- Holds a spectrophotometer's optics in line, between moulded base and top case. Plan positions (x,y) in mm, y forward.
- Grating pivot's bush Ø8.03 (−180,292); fold mirror's pin Ø5 (−119.4,257); slits (−119.4,207), (−60,292).
- Motors below, pilots Ø22: (−119.4,60), screws 26 square; (95,247), 31 square.
- Lamps (−150,106), (−89,106), cooled from below.
- Base posts: (6,70) (−198,191) (−195,332) (150,156) (186,328) (−20,345), 4.2 mm screws.
- Top case: M4 at (18,245) (194,180) (45,352) (−204,28) (−204,130) (−24,130); peg Ø4.8 (16,205); drain spout Ø8.6 (150,196).
- Earth, M4 from above: bed's lead (5,50), lamp shield's spring (−52,47).
- Room: x −216 to 219, y 10 to 345, at mid-width 377. The fan fills x 191 to 216, y 28 to 108; the inlet reaches y 25 near x 10.
- Pivot and drive screw's thrust face are 60 apart; 1 mm of error shifts the wavelength 26.8 nm. Allowed: 1 nm, at 5 to 40 °C.
- Instrument: at most 12 kg. 1,500 a year.

Wavelength accuracy decides the material. If the wavelength is set on a warmed-up instrument in a room at 20 °C, the bed strays at most 20 K from there between 5 and 40 °C. Over 20 K, 60 mm of aluminium grows 60 × 23e-6 × 20 = 0.028 mm, which shifts the reading 0.028 × 26.8 = 0.7 nm, inside the 1 nm allowed. Set at one end of the range, it would stray 35 K and 1.3 nm, so the setting must be done near 20 °C. Steel would move less, but this 6 mm plate would weigh about 5.5 kg instead of 1.9 kg, too much of a 12 kg instrument. So it is 6061-T6, laser cut, then drilled, tapped and anodised black. The anodic film insulates, and a fault in the lamps' wiring could then leave the bed or the lamp shield live. The top face must therefore be masked 12 mm wide round each of the two earth screws, so that bare metal meets the earth lead and the shield's spring.

Laser cutting is not exact enough for the seats that set the optics. The 8 mm seat of the pivot's bush and the 4.98 mm seat of the fold mirror's pin are therefore reamed, for press fits.

In 6 mm an M4 thread is 1.5 diameters long, so 26 M3 and 8 M4 holes are tapped straight into the plate without nuts. The motors' pilots sit in 22.4 mm holes.

The rear corner on the fan's side is cut away, which leaves room for the fan, and a smaller step clears the inlet. Three slots let air up to the lamps. Holes of 16 mm pass the drain's spout and the plugs of the leads.

The part in build123d (millimetres):

```python
"""Optical bed."""

from math import cos, radians, sin
from build123d import *

ADD = Mode.ADD
CUT = Mode.SUBTRACT
PRESS = 0.02  # a hole for a pressed pin is reamed so much under its size


def polar(r, angle, centre=(0, 0)):
    return centre[0] + r * cos(radians(angle)), centre[1] + r * sin(radians(angle))


def square(pitch, centre=(0, 0), across=None):
    return [(centre[0] + i * pitch / 2, centre[1] + j * (across or pitch) / 2) for j in (-1, 1) for i in (-1, 1)]


DRAINS = [(189, 124), (150, 196)]
GROOVES = [-203 + 14.7 * k for k in range(13)]
FASTENER = (GROOVES[10], 57)
POSTS = [(6, 70), (-198, 191), (-195, 332), (150, 156), (186, 328), (-20, 345)]
CASE_PEG = (16, 205)
WELL_SCREWS = [(18, 245), (194, 180), (45, 352)]
BAY_SCREWS = [(-204, 28), (-204, 130), (-24, 130)]
BED_T = 6
BEAM_Y = 292
GRATING = (-180, BEAM_Y)
DEVIATION = 30
ARM = 120
FOLD_ARM = 70
FOLD = polar(FOLD_ARM, -DEVIATION, GRATING)
SOURCE, LAMP_ANGLE = (FOLD[0], 60), 34
DEUTERIUM, HALOGEN = (polar(55, 90 + side * LAMP_ANGLE, SOURCE) for side in (1, -1))
FILTER_X = -53
FILTER_R = 17
HOUSING = (-205, -4, 204, 318)
HOUSING_SCREWS = [(x, y) for x in (-160, -40) for y in (HOUSING[2] - 5, HOUSING[3] + 5)]
ANCHOR = Vector(-118, 271, 63.5)
CELL_R = 45
CHANGER = (95, BEAM_Y - CELL_R)
SLITS = [(FOLD[0], FOLD[1] - (ARM - FOLD_ARM), 90), (GRATING[0] + ARM, BEAM_Y, 180)]
LENS_BLOCKS = [(28.6, BEAM_Y, 180), (170.4, BEAM_Y, 0)]
FILTER_BRACKET = (-40, BEAM_Y - FILTER_R, 0)
LATCH_BRACKET, PORT_BLANK, BAFFLE = (FASTENER[0] + 15, FASTENER[1], 0), (24, 174, -90), (-149, 100, 90)
SENSORS = [(SOURCE[0] + 33, SOURCE[1], 180), (FILTER_X + 1.5, 238, 90), (-176, 195, 90), (CHANGER[0] - 4, CHANGER[1] - 19, 0)]  # source, filter, nut (hangs below), changer
FOOT_HOLES = [(12, -7), (12, 7)]
BED_EARTH = (5, 50)
SHIELD_EARTH = (-52, 47)
TERMINAL = (-160, 129)
TERMINAL_HOLES = [(-4.5, 0), (4.5, 0)]
BRACKET_SCREWS, SLIT_SCREWS, BLOCK_SCREWS, BAFFLE_SCREWS = ([polar(v, a + 90, polar(u, a, (x, y))) for x, y, a in places for u, v in FOOT_HOLES]
                                                            for places in ([FILTER_BRACKET, LATCH_BRACKET, PORT_BLANK], SLITS, LENS_BLOCKS, [BAFFLE]))
LAMP_SCREWS = [polar(22, a, DEUTERIUM) for a in (0, 180)] + [polar(13, a, HALOGEN) for a in (90, 270)] + [(TERMINAL[0] + dx, TERMINAL[1]) for dx, _ in TERMINAL_HOLES]
MOTOR_PITCH = 26
CHANGER_PITCH = 31
FRAME_SCREWS = [(-172, 229), (-132, 254)]
MOTOR_SCREWS = square(MOTOR_PITCH, SOURCE) + square(CHANGER_PITCH, CHANGER)
LEAD_HOLES = [(-139, 129), (-55, 66)]  # for bare leads: deuterium lamp, interlock
PLUG_HOLES, PLUG_HOLE_D = [(-175, 166), (-150, 166), (-22, 245), (205, 258), (-86, 40)], 16  # the plugs pass: keys, display, filter wheel, detector, source's sensor


def pull(sketch, amount, draft=0, mode=ADD, on=Plane.XY):
    """Extrudes a sketch from a plane; it narrows by the draft on its way."""
    solids = [Solid.extrude(face, (0, 0, amount)) for face in sketch.faces()]
    if draft:
        solids = [s.draft([f for f in s.faces() if abs(f.normal_at().Z) < 0.5], Plane.XY, draft if amount > 0 else -draft) for s in solids]
    add([on * s for s in solids], mode=mode)


def prism(points, z0, z1, draft=0, r=0, grow=0, mode=ADD, on=Plane.XY):
    with BuildSketch() as s:
        Polygon(*points, align=None)
        if grow:
            offset(amount=grow, kind=Kind.INTERSECTION)
        if r:
            fillet(s.vertices(), r)
    pull(s.sketch, z1 - z0, draft, mode, on.offset(z0))


def block(x0, x1, y0, y1, *args, **more):
    prism([(x0, y0), (x1, y0), (x1, y1), (x0, y1)], *args, **more)


def posts(places, d, z0, z1, draft=0, mode=ADD, on=Plane.XY):
    with BuildSketch() as s:
        with Locations(*places):
            Circle(d / 2)
    pull(s.sketch, z1 - z0, draft, mode, on.offset(z0))


def holes(places, d, z0, z1, draft=0, on=Plane.XY):
    posts(places, d, z0, z1, draft, CUT, on)


BED_M3 = [*BRACKET_SCREWS, *SLIT_SCREWS, *LAMP_SCREWS, *HOUSING_SCREWS, *FRAME_SCREWS, *[at[:2] for at in SENSORS]]
BED_M4 = [*WELL_SCREWS, *BAY_SCREWS, BED_EARTH, SHIELD_EARTH]


def bed_blank():
    with BuildPart() as p:
        prism([(-215, 18), (-20, 18), (-20, 42), (16, 42), (16, 146), (218, 146), (218, 335), (120, 364), (-60, 364), (-215, 340)], 0, BED_T, r=4)
        holes([SOURCE, CHANGER], 22.4, 0, BED_T)
        holes([HALOGEN, *LEAD_HOLES], 10, 0, BED_T)
        holes(PLUG_HOLES + DRAINS[1:], PLUG_HOLE_D, 0, BED_T)
        block(1, 9, -40, -20, 0, BED_T, r=3, mode=CUT, on=Plane(CHANGER))  # for the changer's sensor lead
        for slot in ((-175, -165, 35, 86), (-157, -147, 35, 86), (-98, -72, 72, 82)):  # air for the lamps
            block(*slot, 0, BED_T, r=4, mode=CUT)
    return p.part


with BuildPart() as p:
    add(bed_blank())
    for places, d in ((BED_M3, 3), (BED_M4, 4), (MOTOR_SCREWS + BLOCK_SCREWS, 3.4), ([*POSTS, CASE_PEG], 5), ([GRATING], 8), ([FOLD], 5 - PRESS), ([(ANCHOR.X, ANCHOR.Y)], 3)):
        holes(places, d, 0, BED_T)

result = p.part
```
